Turning this grip tips the lower cymbal of a hi-hat stand by a few degrees. It has to drive an M6 x 40 hexagon-head bolt (10 mm across flats, head 4 mm high) for good, from below the seat. The bolt's axis runs parallel to a 25.4 mm column, 22 mm from the column's axis.

A keeper spring 8.2 mm across surrounds the bolt and presses on the grip's upper face with 7 to 13 N. The bolt's tip must stand 34 mm above that face. Only light finger torque is needed, but the grip must never slip on the head. Below it there is free space for 25 mm. One per stand makes 8,000 a year.

I mould PA6 straight round the bolt's head. The hexagon then can't slip, and there is nothing to assemble or work loose.

The column limits the diameter. At 14 mm the grip clears it by 2.3 mm, enough to turn freely, and its upper face is still a broad seat for the 8.2 mm spring.

The tip must stand 34 mm above that face, so 6 mm of the 40 mm shank is buried along with the 4 mm head. Another 1.5 mm of nylon covers the head, which makes the grip 11.5 mm high.

Twelve shallow flutes give the fingers hold. They are set to fall between the hexagon's corners, where the wall is already down to about 1 mm. The outside tapers by 3 per cent towards the bottom so that it leaves the mould.

CAD program (FreeCAD, mm):

```python
"""Tilt knob. Moulded round the head of its bolt; z = 0 is the face under the spring."""

import math

import FreeCAD as App
import Part
from FreeCAD import Vector

CUP_H = 18
CUP_BOSS_Z = 6
KEEP_L = 22
TILT_L, KNOB_D, KNOB_H = 40, 14, 11.5
HEX = {6: (10, 4), 8: (13, 5.3)}  # ISO 4017 heads: across flats, high


def knob_bolt():
    bolt = make_hex_bolt(6, TILT_L).rotated(Vector(0, 0, 0), Vector(1, 0, 0), 180)
    return bolt.translated(Vector(0, 0, KEEP_L + CUP_H - CUP_BOSS_Z - TILT_L))


def make_hex_bolt(d, length):
    across_corners = HEX[d][0] / math.cos(math.radians(30))
    corners = [polar(across_corners / 2, 60 * i) for i in range(6)]
    outline = Part.makePolygon(corners + corners[:1])
    head = Part.Face(outline).extrude(Vector(0, 0, HEX[d][1]))
    shank = Part.makeCylinder(d / 2, length, Vector(0, 0, -length))
    return head.fuse(shank)


def polar(r, angle):
    return Vector(r * math.cos(math.radians(angle)), r * math.sin(math.radians(angle)), 0)


def grip_wire():
    """Round outline with 12 finger grooves."""
    r, groove_r, groove_at = KNOB_D / 2, 1.1, KNOB_D / 2 + 0.7
    # half the angle that a groove takes out of the rim
    half = math.degrees(math.acos((r**2 + groove_at**2 - groove_r**2) / (2 * r * groove_at)))
    edges = []
    for i in range(12):
        mid = 30 * i
        rim_start = polar(r, mid - 15 + half)
        rim_end = polar(r, mid + 15 - half)
        groove_end = polar(r, mid + 15 + half)
        edges.append(Part.Arc(rim_start, polar(r, mid), rim_end).toShape())
        edges.append(
            Part.Arc(rim_end, polar(groove_at - groove_r, mid + 15), groove_end).toShape()
        )
    return Part.Wire(edges)


grip = grip_wire()
body = Part.makeLoft([grip, grip.scaled(0.97).translated(Vector(0, 0, -KNOB_H))], True, True)
knob = body.cut(knob_bolt())

result = knob
Part.show(result)
```
